This part ties a drone's landing leg to its hub, 80 a year. Take x outward from the hub's centre and z up from the lower hub plate's top face; the upper plate's underside is at z = 36. M5 screws come up through the lower plate at x = 88 and 99, and down through the upper at x = 91 and 129. A parachute's M5 eye bolt enters from above at x = 116, reaches 8 mm down and pulls with 740 N.

The leg is a 25 mm carbon tube with 1 mm walls, splayed 15° outward. Its top end is centred at x = 133.7, z = -11.1, and it must come out for repair. The lower plate is notched 33 mm wide from x = 109 outward, and posts leave 44 mm between them at x = 114. A hard landing pushes up with 1.4 kN at x = 256. A 24 x 34 x 40 mm radio box is strapped to this part's inner side.

The landing load bends the leg most where it enters this part: 1.4 kN x 109 mm is about 150 N·m. A cross bolt there would pierce the tube at its worst place. So the socket grips instead. It is bored 25.05 mm and 50 mm deep, slit on its outer side, and drawn together by two M4 screws. The bore's blind end sets the leg's height.

Socket and head are one piece of 6061-T6, milled from both sides, with the socket then bored at 15°. The head is 16 mm wide and fills the 36 mm between the plates, so both plates share the leg's moment. It has a 16 mm window, above which 10 mm of metal remains for the eye bolt's thread.

Outside, the socket is 30 mm square with rounded corners. It stays below the lower plate, which ends at x = 122, so only the head passes the notch, with 8.5 mm on each side. The socket's flat inner face seats the radio box.

CAD program (OpenSCAD, mm):

```openscad
// Leg mount. The leg's top end is the origin and z runs up along the leg, so the hub plates lie tilted by 15°. The head stands between the hub plates, and the socket leans out below it.

$fn = 96;

EPS = 0.01;
M4_CLEAR = 4.5;
M5_TAP_DRILL = 4.2;
DRILL_PAST = 2;
LEAD_IN = 0.5;
BOND = 0.1;  // play of a bonded or sliding seat
ARM_Z = 498;
HUB_GAP = 36;
HUB_FLOOR = ARM_Z - HUB_GAP / 2;
HUB_ROOF = ARM_Z + HUB_GAP / 2;
TRACK = 512;
SPLAY = 15;
LEG_D = 25;
SKID_CAP_D = 25;
SKID_Z = SKID_CAP_D / 2;
LEG_TO = 472.5;
LEG_SEAT = LEG_D + BOND / 2;
LEG_SOCKET = 30;
LEG_SOCKET_R = 6;
LEG_DEPTH = 50;
LEG_SHOULDER = 6;
LEG_EAR = 24.5;
LEG_EAR_TO = -9;
LEG_EAR_ROOT = 8;
LEG_SLIT = 3.4;
LEG_SLIT_TO = -6;
LEG_PINCH_X = 19.5;
LEG_PINCH_Z = [-38, -16];
LEG_PINCH_THREAD = 4;
HEAD_W = 16;
HEAD_FROM = 82;
HEAD_TO = 138;
HEAD_THREAD = 5;
HEAD_THREAD_DEPTH = 11.5;
HEAD_SCREWS_BELOW = [88, 99];
HEAD_SCREWS_ABOVE = [91, 129];
EYE_X = 116;
EYE_THREAD = 5;
HEAD_WINDOW = 16;
SIDE_R = 3.5;

// A point of the hub as the leg mount sees it: across the leg, and along it from its top end. Here z is the height above the ground; the lower plate's top is at 480.
function on_leg(x, z) =
    let (a = x - TRACK / 2, b = z - SKID_Z)
    [a * cos(SPLAY) + b * sin(SPLAY), b * cos(SPLAY) - a * sin(SPLAY) - LEG_TO];

function unit(v) = v / norm(v);

// The arc that rounds a corner between its two neighbours.
function rounded(before, corner, after, r, steps = 16) =
    let (
        u = unit(before - corner),
        v = unit(after - corner),
        h = acos(u * v) / 2,
        centre = corner + unit(u + v) * r / sin(h),
        p = corner + u * r / tan(h) - centre,
        q = corner + v * r / tan(h) - centre,
        start = atan2(p[1], p[0]),
        turn = (atan2(q[1], q[0]) - start + 540) % 360 - 180
    )
    [for (i = [0:steps])
        let (t = start + turn * i / steps)
        centre + r * [cos(t), sin(t)]];

// A hole that hangs down from the origin.
module drilled(d, depth) {
    translate([0, 0, -depth])
        cylinder(d = d, h = depth + EPS);
}

// A blind thread, with the tap drill running on below it.
module tapped(d, drill, depth, past = DRILL_PAST) {
    drilled(d, depth);
    drilled(drill, depth + past);
}

// Screws of the leg mount's head, in the mount's own frame.
module head_screws(places, z, tilt) {
    for (x = places) {
        p = on_leg(x, z);
        translate([p[0], 0, p[1]])
            rotate([0, tilt, 0])
                children();
    }
}

module leg_pinch(side) {
    for (z = LEG_PINCH_Z)
        translate([LEG_PINCH_X, side * HEAD_W / 2, z])
            rotate([-side * 90, 0, 0])
                children();
}

half = LEG_SOCKET / 2;
inner = on_leg(HEAD_FROM, HUB_FLOOR);
outer = on_leg(HEAD_TO, HUB_ROOF);
throat = [-half, inner[1] - (-half - inner[0]) * tan(SPLAY)];

module side_profile() {
    foot = [-half, -LEG_DEPTH];
    ear = [[LEG_EAR, -LEG_DEPTH], [LEG_EAR, LEG_EAR_TO], [half, LEG_EAR_ROOT]];
    neck = [half, outer[1] - 8];
    difference() {
        polygon(concat(
            [foot, ear[0]],
            rounded(ear[0], ear[1], ear[2], SIDE_R),
            rounded(ear[1], ear[2], neck, SIDE_R),
            [neck, outer, on_leg(HEAD_FROM, HUB_ROOF), inner],
            rounded(inner, throat, foot, SIDE_R)
        ));
        translate(on_leg(EYE_X, ARM_Z))
            circle(d = HEAD_WINDOW);
    }
}

module socket() {
    translate([0, 0, -LEG_DEPTH])
        linear_extrude(LEG_DEPTH + LEG_SHOULDER)
            offset(r = LEG_SOCKET_R)
                square(LEG_SOCKET - 2 * LEG_SOCKET_R, center = true);
}

module leg_seat() {
    translate([0, 0, -LEG_DEPTH - EPS]) {
        cylinder(d = LEG_SEAT, h = LEG_DEPTH + EPS);
        cylinder(r1 = LEG_SEAT / 2 + LEAD_IN + EPS, r2 = LEG_SEAT / 2 - EPS, h = LEAD_IN + 2 * EPS);
    }
}

module slit() {
    rotate([90, 0, 90])
        linear_extrude(LEG_EAR + EPS)
            hull()
                for (z = [-LEG_DEPTH - LEG_SLIT, LEG_SLIT_TO - LEG_SLIT / 2])
                    translate([0, z])
                        circle(d = LEG_SLIT);
}

difference() {
    union() {
        rotate([90, 0, 0])
            linear_extrude(HEAD_W, center = true)
                side_profile();
        socket();
    }
    leg_seat();
    slit();
    leg_pinch(1) drilled(M4_CLEAR, HEAD_W / 2);
    leg_pinch(-1) drilled(LEG_PINCH_THREAD, HEAD_W / 2);
    head_screws(HEAD_SCREWS_BELOW, HUB_FLOOR, SPLAY + 180)
        tapped(HEAD_THREAD, M5_TAP_DRILL, HEAD_THREAD_DEPTH);
    head_screws(HEAD_SCREWS_ABOVE, HUB_ROOF, SPLAY)
        tapped(HEAD_THREAD, M5_TAP_DRILL, HEAD_THREAD_DEPTH);
    head_screws([EYE_X], HUB_ROOF, SPLAY)
        drilled(EYE_THREAD, HUB_GAP / 2);
}
```
